At the end of a robot's wrist, this part carries a force sensor, a circuit board and a socket. Heights run from the tool face. The wrist's 103 mm spigot, 11 mm long, ends at 59.8 mm, where an O-ring in its end face, in a groove from 97 to 101 mm across, must find a floor to seal on; eighteen radial M4 screws enter it at half length, from 10°, and a 4 mm pin at 0°, under a band seated on 112 mm. The sensor, 76 mm across, ends at 30 mm, with six M5 threads from 30° and two 5 mm dowels at 0° and 120°, all on a 64 mm circle; its lead leaves at 180°, 27 mm out. The 100 mm tool flange, up to 18 mm, has an O-ring at 14 mm and must not touch metal. An M8 socket faces out at 46 mm, 0°. The 93 mm board has three M3 points on an 84 mm circle from 60°. Brake torque 151 Nm; IP65; 1,000 a year.

All force must pass through the sensor, so the flange's bore is 100.6 mm: 0.3 mm of air a side, closed only by the O-ring. A 5 mm web takes the sensor. Its two dowels stand 55 mm apart, so 151 Nm puts 2.7 kN on each, or 2700 / (5 × 5) = 108 MPa on the web. 6061-T6 bears that without help from screw friction. The sensor's pilot has 0.3 mm of play, so the dowels alone place it.

Nearly every face is round, so the part is turned from bar, 114 mm across, and then milled and drilled. The wrist side is a 103 mm socket with countersunk holes and an open slot for the pin. Behind it a 95 mm bore gives the board 1 mm of room a side, and leaves a floor 4 mm wide for the spigot's O-ring.

The M8 socket needs a flat to seal on. A recess 3.5 mm deep provides it and leaves 6 mm of wall. Anodising protects the outside.

The model, in FreeCAD:

```python
"""Tool housing. z = 0 is the tool face.

Shafts, encoders, drive boards and the side mouth belong to the wrist joint, SMALL; this part uses only its face."""

import math
import FreeCAD as App
import Part
from FreeCAD import Vector

TOOL_LENGTH = 154.3
LEAD_IN = 0.5
PRESS = 0.02  # interference, on the diameter
SEAM_GAP = 1.5
SOCKET_FLOOR = 4
SINK = 0.3  # countersunk heads lie this far under the band
DOWEL = 4
METRIC_CLEAR = {4: 4.5, 5: 5.5}
SUNK_HEAD = 2.24  # ISO 10642: head over thread diameter


def around(count, first=0):
    return [first + 360 * k / count for k in range(count)]


def polar(r, angle, *z):
    return (r * math.cos(math.radians(angle)), r * math.sin(math.radians(angle)), *z)


class SMALL_SEAM:
    seat = 56
    bore = 51.5
    depth = 11
    count = 18
    m = 4
    step = bore - SOCKET_FLOOR
    angles = around(count, 180 / count)
    slot = (depth + DOWEL) / 2 + 0.5


class SMALL:
    face = -82


TOOL_TOP = TOOL_LENGTH + SMALL.face - SEAM_GAP
TOOL_R, TOOL_STEP = 57, 9


class ISO_FACE:  # ISO 9409-1-80-6-M8
    r = 50


TOOL_FLANGE = 18


class SENSOR:
    r = 38
    height = 12
    m = 5
    outer = 32
    outer_angles = around(6, 30)
    lead = (-27, 0)


SENSOR_PILOT_PLAY = 0.3


class SENSOR_PIN:
    d = 5
    outer = [polar(SENSOR.outer, a) for a in (0, 120)]


TOOL_WEB = (TOOL_FLANGE + SENSOR.height, TOOL_FLANGE + SENSOR.height + 5)
TOOL_POSTS = 42
TOOL_POST_ANGLES = around(3, 60)
PORT_Z = 46
PORT_FACE = 53.5
PORT_FLAT = 16


def section(points):
    """A half section in the XZ plane from (r, z)."""
    corners = [Vector(r, 0, z) for r, z in points]
    return Part.Face(Part.makePolygon(corners + corners[:1]))


def turn(points):
    return section(points).revolve(Vector(0, 0, 0), Vector(0, 0, 1), 360)


def on_circle(r, angles):
    return [polar(r, a) for a in angles]


def holes(places, d, start, end):
    return [Part.makeCylinder(d / 2, end - start, Vector(x, y, start)) for x, y in places]


def inward(r, angle, z):
    """A place on a round face, with its z pointing out of that face."""
    turned = App.Rotation(Vector(0, 0, 1), angle) * App.Rotation(Vector(0, 1, 0), 90)
    return App.Placement(Vector(*polar(r, angle, z)), turned)


def bore_at(places, profile):
    tool = turn(profile)
    return [tool.transformed(place.toMatrix()) for place in places]


def plain_hole(d, depth):
    return [(0, 1), (d / 2, 1), (d / 2, -depth), (0, -depth)]


def countersink(k):
    return SUNK_HEAD * k.m + 2 * SINK


def socket_holes(k, top):
    mouth, clear, wall = countersink(k) / 2, METRIC_CLEAR[k.m] / 2, k.seat - k.bore + 1
    places = [inward(k.seat, a, top - k.depth / 2) for a in k.angles]
    screws = bore_at(places, [(0, 0.1), (mouth + 0.1, 0.1), (clear, clear - mouth), (clear, -wall), (0, -wall)])
    slot = Part.makeBox(wall + 0.5, DOWEL, k.slot, Vector(k.seat - wall, -DOWEL / 2, top - k.slot))
    return screws + [slot]


PORT = inward(PORT_FACE, 0, PORT_Z)


def tool_housing_profiles():
    k, c, bore = SMALL_SEAM, LEAD_IN, ISO_FACE.r + 0.3
    floor, seat = TOOL_TOP - k.depth, SENSOR.r + SENSOR_PILOT_PLAY / 2
    outside = [(k.seat, TOOL_TOP), (k.seat, floor), (TOOL_R, floor), (TOOL_R, TOOL_STEP + 1.5), (TOOL_R - 1.5, TOOL_STEP)]
    board_side = [(k.bore + c, TOOL_TOP), (k.bore, TOOL_TOP - c), (k.bore, floor), (k.step, floor), (k.step, TOOL_WEB[1]), (12, TOOL_WEB[1])]
    sensor_side = [(bore + c, TOOL_STEP), (bore, TOOL_STEP + 3 * c), (bore, TOOL_WEB[0] - 2), (seat + c, TOOL_WEB[0] - 2), (seat, TOOL_WEB[0] - 2 + c),
                   (seat, TOOL_WEB[0]), (12, TOOL_WEB[0])]
    return outside, board_side, sensor_side


outside, board_side, sensor_side = tool_housing_profiles()
part = turn(outside + sensor_side + board_side[::-1])

cuts = holes(on_circle(SENSOR.outer, SENSOR.outer_angles), METRIC_CLEAR[SENSOR.m], *TOOL_WEB)
cuts += holes(on_circle(TOOL_POSTS, TOOL_POST_ANGLES), 3, TOOL_WEB[0] - 2, TOOL_WEB[1])
cuts += holes([SENSOR.lead], 11, *TOOL_WEB)
cuts += holes(SENSOR_PIN.outer, SENSOR_PIN.d - PRESS, *TOOL_WEB)
recess = [(PORT_FACE + out, PORT_Z + side * (PORT_FLAT / 2 + out)) for out, side in ((0, -1), (5, -1), (5, 1), (0, 1))]
cuts.append(section(recess).translated(Vector(0, -30, 0)).extrude(Vector(0, 60, 0)))
cuts += bore_at([PORT], plain_hole(8, 9))
cuts += socket_holes(SMALL_SEAM, TOOL_TOP)

result = part.cut(cuts).removeSplitter()
Part.show(result)
```
